- Shields the outer side of a mower's left cutting disc, and is the skid on which the cutting head rides over bumps.
- Datum: the disc's axis and the motor's 54 mm seat face; x outward, y rearward.
- Below the face: a 32 mm spigot, and four M4 threads on a 46 mm circle at 45°. A turning hub, 44 mm across, starts 5.8 mm below.
- Blades sweep 129 mm radius, 22 mm below the face; their screws reach 25 mm. At the lowest cut the ground is 32 mm below.
- A caster sweeps 146 mm round a point at x 190, y −235. A drive wheel begins at y 162.
- Loads: 195 N sideways at the skid's lower edge; bumps from ahead.
- Grit, wet grass; 500 a year.

One bent plate can be both shield and skid. I laser cut it from 4.76 mm aluminium, bend the outer side down, saw the skid's ramp, and powder coat it. The ramp waits for the bend because it leaves the side only 11 mm high at the front, too short to rest on the press brake's die. The turning hub settles the thickness: this plate leaves 1 mm, and the next stock plate, 6.35 mm, would touch. For the same reason the four screws are countersunk.

The skid's inner face is 136.2 mm from the axis, 7 mm outside the blades. I estimate that 195 N at its edge moves it about 0.3 mm. The edge lies 29 mm below the seat, so on its side of the disc it meets a bump before the blade screws do, yet clears level ground by 3 mm at the lowest cut.

Forward it reaches 90 mm, where its corner passes the caster's circle by 7 mm. Rearward it reaches 150 mm, short of the wheel. The front of the skid rises 18 mm over 40 mm, so a bump lifts the head. Round the motor the plate narrows to a 60 mm radius.

The part in OpenSCAD (millimetres):

```openscad
// Left guard. The disc's axis is x = y = 0; the motor's seat face lies at z = 117.26.

$fn = 96;
eps = 0.01;

T_PLATE = 4.76;
CLEAR_M4 = 4.5;  // clearance hole
SUNK_M4 = 9;
GUARD_Z = 112.5;
GUARD_X = 141;
GUARD_Y = [-90, 150];
GUARD_R = 60;
GUARD_EDGE_Z = 88;
GUARD_BEND_R = 6;
SKID_RAMP = [40, 18];  // ramp: run, rise
GUARD_TOP = GUARD_Z + T_PLATE;
MOTOR_SPIGOT = 32;
GUARD_PCD = 46;

CORNER_R = 20;
SKID_R = 10;

front = GUARD_Y[0];
rear = GUARD_Y[1];

function arc(centre, radius, from, to, steps = 24) =
    [for (k = [0 : steps]) let (a = from + (to - from) * k / steps)
        centre + radius * [cos(a), sin(a)]];

// The section of the bent sheet, in x and z.
module bent() {
    outer_r = GUARD_BEND_R + T_PLATE;
    centre = [GUARD_X - outer_r, GUARD_TOP - outer_r];
    polygon([
        [GUARD_X, GUARD_EDGE_Z],
        each arc(centre, outer_r, 0, 90),
        [-GUARD_R - eps, GUARD_TOP],
        [-GUARD_R - eps, GUARD_Z],
        each arc(centre, GUARD_BEND_R, 90, 0),
        [GUARD_X - T_PLATE, GUARD_EDGE_Z]
    ]);
}

// Rounds the corner p between a front or rear edge and the tangent to the disc's circle.
module tangent_corner(p) {
    turn = atan2(abs(p[1]), p[0]) + acos(GUARD_R / norm(p)) - 90;
    translate([p[0] + CORNER_R * tan(turn / 2), p[1] - sign(p[1]) * CORNER_R])
        circle(CORNER_R);
}

// The guard from above.
module plan() {
    difference() {
        hull() {
            circle(GUARD_R, $fn = 240);
            tangent_corner([70, front]);
            tangent_corner([110, rear]);
            polygon([[0, 0], [GUARD_X, front], [GUARD_X, rear]]);
        }
        circle(MOTOR_SPIGOT / 2 + 0.15);
    }
}

// The guard from the side, in y and z, with the skid's ramp at the front.
module skid() {
    turn = atan2(SKID_RAMP[1], SKID_RAMP[0]);
    hull() {
        translate([front + SKID_RAMP[0] + SKID_R * tan(turn / 2), GUARD_EDGE_Z + SKID_R])
            circle(SKID_R);
        translate([rear - SKID_R, GUARD_EDGE_Z + SKID_R])
            circle(SKID_R);
        polygon([
            [front, GUARD_EDGE_Z + SKID_RAMP[1]],
            [rear, GUARD_TOP + 1],
            [front, GUARD_TOP + 1]
        ]);
    }
}

// A countersunk hole that opens downwards at z = 0.
module countersink_hole() {
    translate([0, 0, -eps])
        cylinder(h = T_PLATE + 2 * eps, d = CLEAR_M4);
    translate([0, 0, -eps])
        cylinder(h = (SUNK_M4 - CLEAR_M4) / 2 + eps, r1 = SUNK_M4 / 2 + eps, r2 = CLEAR_M4 / 2);
}

difference() {
    intersection() {
        translate([0, rear + eps, 0])
            rotate([90, 0, 0])
                linear_extrude(rear - front + 2 * eps)
                    bent();
        linear_extrude(GUARD_TOP + 1)
            plan();
        translate([-GUARD_R - 1, 0, 0])
            rotate([90, 0, 90])
                linear_extrude(GUARD_R + GUARD_X + 2)
                    skid();
    }
    for (a = [45 : 90 : 315])
        rotate([0, 0, a])
            translate([GUARD_PCD / 2, 0, GUARD_Z])
                countersink_hole();
}
```
